This plate is the floor of a small racing quadcopter: four arms bolt onto it, the boards stand on it and the battery is strapped beneath. Origin at the middle of the board stack, nose towards -y, sizes in mm.

- M3 arm bolts from below at (±14.5, -27.5), (±23.10, -36.57), (±11.5, 35) and (±23.73, 42.79); heads 5.7 across and 1.65 high.
- Each front arm lifts with 95 N at its outer bolt and presses down with 80 N at its inner one. Up to 2.5 N m bends the plate across its middle if nothing else helps.
- Boards 36 square, M3 at 30.5 or 20. The larger pattern sits on grommets for a 5.5 hole in a 1.5 panel, with a lower flange 7.2 x 1.5 that must not touch the battery.
- A 20 wide strap crosses at the middle; two 4.5 lead cores rise behind the boards.
- Must not conduct; low mass and cost.
- 1,000 a year.

A floor that chafed wires may touch has to insulate, so I use phenolic laminate, routed from 3 mm sheet. Three millimetres also suits the grommets: a 7.6 mm counterbore, 1.5 mm deep from below, hides the lower flange and leaves the 1.5 mm panel that they need.

Ears 9.8 mm wide follow the arms out past the outer bolts. The bolt holes are 3.1 mm, close on M3 so that an arm can't swing, with a small lead-in underneath where the bolts enter.

A waist holds the strap, though screws in the 20 mm pattern leave it only 17 mm. Two 5.2 mm slots take the lead cores behind the boards.

Windows save mass, but they leave only 19 mm of width at mid-length. There 2.5 N m gives 2,500 / (19 x 3²/6) = 88 MPa, close to the laminate's 100 or so. That is acceptable only if the rest of the frame shares the bending, so it needs a load test.

The model, in CadQuery:

```python
"""Bottom plate."""

import math
import cadquery as cq

BOTTOM_T = 3
FRONT_POST, REAR_POST = (14.5, -27.5), (11.5, 35)
FRONT_HEADING, REAR_HEADING = -46.5, 32.5  # of the arms, from +x
FRONT_PITCH, REAR_PITCH = 12.5, 14.5  # inner bolt to outer bolt
BOLT_HOLE = 3.1  # close on M3, so that an arm can't swing
LEAD_IN = 0.3  # where the arm bolts enter
EAR_W, EAR_END, EAR_R = 9.8, 5.2, 3.8  # round each outer bolt
BOTTOM_NOSE = [(0, -26.3, 16)]
BOTTOM_SIDE = [(18.6, -24.8, 10), (20.5, -15, 8), (16.1, 0, 42), (20.7, 15.3, 8), (18.2, 21.6, 10), (20.4, 34, 14)]
BOTTOM_TAIL = [(0, 33.3, 14)]
STACK_PITCH, SMALL_STACK_PITCH = 30.5, 20  # standard board patterns, M3
GROMMET_HOLE, GROMMET_SEAT, GROMMET_SEAT_DEPTH = 5.5, 7.6, 1.5
END_WINDOW = [(0, 4.5, 1.6), (9.9, 14.4, 2.2)]
SIDE_WINDOW = [(3.6, 0, 1.6), (12.7, -8.9, 2.4), (12.7, 8.9, 2.4)]
LEAD_SLOT_AT, LEAD_SLOT, LEAD_SLOT_ANGLE = (5.1, 22.9), (8, 5.2), 45
UNDERSIDE = cq.Plane(origin=(0, 0, 0), xDir=(-1, 0, 0), normal=(0, 0, -1))


def along(post, heading, ahead, aside=0):
    """The point so far along an arm from its post, and so far to its left."""
    c, s = math.cos(math.radians(heading)), math.sin(math.radians(heading))
    return post[0] + ahead * c - aside * s, post[1] + ahead * s + aside * c


def pair(*points):
    """Each point, and its twin on the left side."""
    return [(side * x, y) for x, y in points for side in (1, -1)]


def square(pitch):
    return pair((pitch / 2, -pitch / 2), (pitch / 2, pitch / 2))


def ear(post, heading, pitch):
    return [(*along(post, heading, pitch + EAR_END, side * EAR_W / 2), EAR_R) for side in (-1, 1)]


FRONT_BOLT = along(FRONT_POST, FRONT_HEADING, FRONT_PITCH)
REAR_BOLT = along(REAR_POST, REAR_HEADING, REAR_PITCH)
FRONT_EAR = ear(FRONT_POST, FRONT_HEADING, FRONT_PITCH)
REAR_EAR = ear(REAR_POST, REAR_HEADING, REAR_PITCH)
POSTS, OUTER_BOLTS = pair(FRONT_POST, REAR_POST), pair(FRONT_BOLT, REAR_BOLT)
STACK, SMALL_STACK = square(STACK_PITCH), square(SMALL_STACK_PITCH)


def rounded(corners):
    """A closed profile through corners (x, y, radius), anticlockwise."""
    points = [cq.Vector(x, y) for x, y, _ in corners]
    arcs = []
    for i, (_, _, r) in enumerate(corners):
        corner = points[i]
        back = (points[i - 1] - corner).normalized()
        ahead = (points(i + 1) if callable(points) else points[(i + 1) % len(points)]) - corner
        ahead = ahead.normalized()
        half_angle = back.getAngle(ahead) / 2
        setback = r / math.tan(half_angle)
        middle = corner + (back + ahead).normalized() * (r / math.sin(half_angle) - r)
        arcs.append((corner + back * setback, middle, corner + ahead * setback))

    profile = cq.Workplane("XY").moveTo(arcs[-1][2].x, arcs[-1][2].y)
    for start, middle, end in arcs:
        profile = profile.lineTo(start.x, start.y).threePointArc(middle, end)
    return profile.close()


def symmetric(half):
    """The same, from the corners of the right half."""
    return rounded(half + [(-x, y, r) for x, y, r in reversed(half) if x])


outline = symmetric(BOTTOM_NOSE + FRONT_EAR + BOTTOM_SIDE + REAR_EAR + BOTTOM_TAIL)
part = outline.extrude(BOTTOM_T)

for window in (symmetric(END_WINDOW).extrude(BOTTOM_T), rounded(SIDE_WINDOW).extrude(BOTTOM_T)):
    part = part.cut(window).cut(window.rotate((0, 0, 0), (0, 0, 1), 180))

for at, angle in zip(pair(LEAD_SLOT_AT), (LEAD_SLOT_ANGLE, -LEAD_SLOT_ANGLE)):
    part = part.cut(cq.Workplane("XY").pushPoints([at]).slot2D(*LEAD_SLOT, angle).extrude(BOTTOM_T))

result = (
    part.copyWorkplane(cq.Workplane(UNDERSIDE))
    .pushPoints(SMALL_STACK)
    .hole(BOLT_HOLE)
    .pushPoints(POSTS + OUTER_BOLTS)
    .cskHole(BOLT_HOLE, BOLT_HOLE + 2 * LEAD_IN, 90)
    .pushPoints(STACK)
    .cboreHole(GROMMET_HOLE, GROMMET_SEAT, GROMMET_SEAT_DEPTH)  # the grommet's foot lies flush
)
```
